A small upright motor on a toy quadcopter's arm needs a lid that keeps it down and covers its leads. Measure from the motor's axis and the flat deck round it, x outward. The motor is 7 mm across, in a 9 mm collar that rises 1 mm above the deck, and its rim stands 5 mm above the deck. Behind it the deck has a 1.4 mm hole at x = -6.05, y = 0 and a 1.1 mm hole at y = 2.2, both open to a room below. Beside them is a pocket, from x = -11.35 to -4.75 and y = -6 to -2.9, with a connector whose top lies 2.8 mm below the deck; it must not lift when its plug is pulled. Two 0.8 mm leads reach the motor's top from the side. Propeller blades sweep 13 mm above the deck. In a fall the motor may push up with about 3.5 N. The yearly number is 800,000.

One moulding in ABS can hold down both the motor and the connector, which saves a part on every arm.

Two 1 mm cheeks and a roof form the hood. Its top is 9.4 mm above the deck, clear of the blades. The roof runs on above the motor and leaves a gap under it for the leads.

A cross wall stands over the deck's two holes. It carries a 2.9 mm boss for a 1.2 mm tapping screw driven from below, so no screw shows on top. A 0.9 mm dowel beside it enters the second hole. From the same wall a narrow stop reaches 1 mm over the motor's rim. The push of 3.5 N acts 3 mm in front of the screw, and the hood's rear edge bears 6 mm behind it, so the screw holds 3.5 x 9 / 6 = 5.3 N.

On one side a lid drops into the pocket and ends 0.15 mm above the connector. It also keeps the hood from turning about its screw. Everything opens downward or outward, so the mould needs no slide.

CAD program (build123d, mm):

```python
"""Motor hood. Here x = 0 is the propeller's axis: the motor's axis lies at x = -11.55, and the deck at z = 36.5."""

import math
from functools import cache
from build123d import *

DRAFT = 1
WALL = 1
MODULE, PINION_TEETH, GEAR_TEETH = 0.3, 11, 66
MOTOR_D = 7
MOTOR_L = 20
MOTOR_X = -MODULE * (PINION_TEETH + GEAR_TEETH) / 2
MOTOR_Z = 21.5
HOOD_SCREW = (1.2, 4)
PILOT = 0.8  # of the thread
NOSE_X = -37
FLANK = 4.6
DECK_Z = 36.5
HOUSING_BLEND = 0.5
BOX_X, BOX_Y, BOX_Z = (-23.8, -16.5), -6.9, (29.2, 34.9)  # holder of the motor's socket; the plug stands out of its end
BOX_WALL, POCKET_IN, POCKET_PLAY = 0.9, -2.9, 0.2  # the pocket is open to the wiring room
BOSS_D = 2.9
COVER_GAP = 0.15
HOOD_SIDE = ((-23.7, DECK_Z), (-19, 46), (-9, 44.4), (-9, 42.7), (-15, 42.7), (-15.2, DECK_Z))
HOOD_HALF = (3.9, 2.9)  # at the deck, at the ridge
ROOF_SUNK, HOOD_BLEND = 0.5, 0.3  # the cheeks stand above the roof
HOOD_RIB_X, HOOD_RIB = -17.6, 1
DOWEL_Y = 2.2
DOWEL_D = 0.9
DOWEL_L = 1
MOTOR_SOCKET = (4, 2, 3)
SOCKET_LUG = (2, 0.6)
UP = (Align.CENTER, Align.CENTER, Align.MIN)
DOWN = (Align.CENTER, Align.CENTER, Align.MAX)
LEAN = math.tan(math.radians(DRAFT))
FAR = 50  # past any small piece


def outline(points, plane=Plane.XZ):
    """A closed outline through the points; on Plane.XZ they are (x, z)."""
    with BuildSketch(plane) as sketch:
        with BuildLine():
            Polyline(*points, close=True)
        make_face()
    return sketch.sketch


def block(x, y, z):
    """A box between two limits on each axis."""
    return Solid.make_box(x[1] - x[0], y[1] - y[0], z[1] - z[0], Plane((x[0], y[0], z[0])))


POCKET_X = (BOX_X[0] + BOX_WALL, BOX_X[1] + POCKET_PLAY)
POCKET_Y = (BOX_Y + BOX_WALL, BOX_Y + BOX_WALL + MOTOR_SOCKET[1] + POCKET_PLAY)
POCKET_Z = BOX_Z[0] + BOX_WALL + SOCKET_LUG[1]
LID_Z = POCKET_Z + MOTOR_SOCKET[2] + COVER_GAP


def hood_end(inset=0):
    low, high = HOOD_HALF[0] - inset, HOOD_HALF[1] - inset
    return outline([(-low, DECK_Z), (low, DECK_Z), (high, HOOD_SIDE[1][1]), (-high, HOOD_SIDE[1][1])], Plane.YZ)


def roof_line(x):
    """Height of the roof's top, between the cheeks."""
    (x0, z0), (x1, z1) = HOOD_SIDE[1:3]
    return z0 - ROOF_SUNK + (x - x0) * (z1 - z0) / (x1 - x0)


@cache
def under_roof(depth):
    with BuildPart() as under:
        extrude(outline([(NOSE_X, DECK_Z), (0, DECK_Z), *[(x, roof_line(x) - depth) for x in (0, NOSE_X)]]), FAR, both=True)
    return under.part


@cache
def hood_room():
    """Between the cheeks and under the roof."""
    with BuildPart() as room:
        extrude(hood_end(WALL), FAR, both=True)
        add(under_roof(WALL), mode=Mode.INTERSECT)
    return room.part


LID_Y = (POCKET_Y[0] + COVER_GAP / 2, HOUSING_BLEND / 2 - FLANK, POCKET_IN - COVER_GAP)  # outer edge, step, inner edge


@cache
def make_hood():
    with BuildPart() as hood:
        with BuildSketch(Plane.XZ) as side:
            Polygon(*reversed(HOOD_SIDE), align=None)
            fillet(side.vertices().sort_by(Axis.Y)[-1], 1)
        extrude(amount=FAR, both=True)
        extrude(hood_end(), FAR, both=True, mode=Mode.INTERSECT)
        fillet([edge for edge in hood.edges() if abs(edge.center().Y) > WALL and max(v.Z for v in edge.vertices()) > HOOD_SIDE[2][1] + 0.1], HOOD_BLEND)
        add(hood_room(), mode=Mode.SUBTRACT)
        with BuildPart(mode=Mode.SUBTRACT):
            add(block((-FAR, 0), (WALL - HOOD_HALF[1], HOOD_HALF[1] - WALL), (DECK_Z, FAR)))
            add(under_roof(0), mode=Mode.SUBTRACT)
        # A cross wall behind the motor carries the screw's boss, a dowel, and a stop that bears on the motor's rim
        top, pilot = HOOD_SIDE[1][1] - WALL, PILOT * HOOD_SCREW[0] / 2
        half, wide = HOOD_RIB / 2, HOOD_RIB / 2 + (top - DECK_Z) * LEAN
        with BuildPart():
            extrude(outline([(HOOD_RIB_X - half, DECK_Z), (HOOD_RIB_X + half, DECK_Z), (HOOD_RIB_X + wide, top), (HOOD_RIB_X - wide, top)]), FAR, both=True)
            extrude(hood_end(WALL / 2), FAR, both=True, mode=Mode.INTERSECT)
            add(block((HOOD_RIB_X, MOTOR_X - MOTOR_D / 2 + WALL), (-half, half), (MOTOR_Z + MOTOR_L, top)))
            with Locations((HOOD_RIB_X, 0, DECK_Z)):
                Cone(BOSS_D / 2, BOSS_D / 2 + 0.1, top - DECK_Z, align=UP)
                Cone(pilot, pilot - 0.08, top - WALL - DECK_Z, align=UP, mode=Mode.SUBTRACT)
            add(under_roof(WALL / 2), mode=Mode.INTERSECT)
        with Locations((HOOD_RIB_X, DOWEL_Y, DECK_Z)):
            Cone(DOWEL_D / 2 - 0.1, DOWEL_D / 2, DOWEL_L, align=DOWN)
        # The lid fills the top of the pocket, flush with the box and the flank; it holds the socket down and clocks the hood
        out, step, inner = LID_Y
        lid = [(out, LID_Z), (inner, LID_Z), (inner, DECK_Z), (step + 0.05, DECK_Z), (step, BOX_Z[1]), (out, BOX_Z[1])]
        extrude(outline(lid, Plane.YZ.offset(POCKET_X[0] + COVER_GAP)), BOX_X[1] - POCKET_X[0] - COVER_GAP, dir=(1, 0, 0))
    return hood.part


result = make_hood()
```
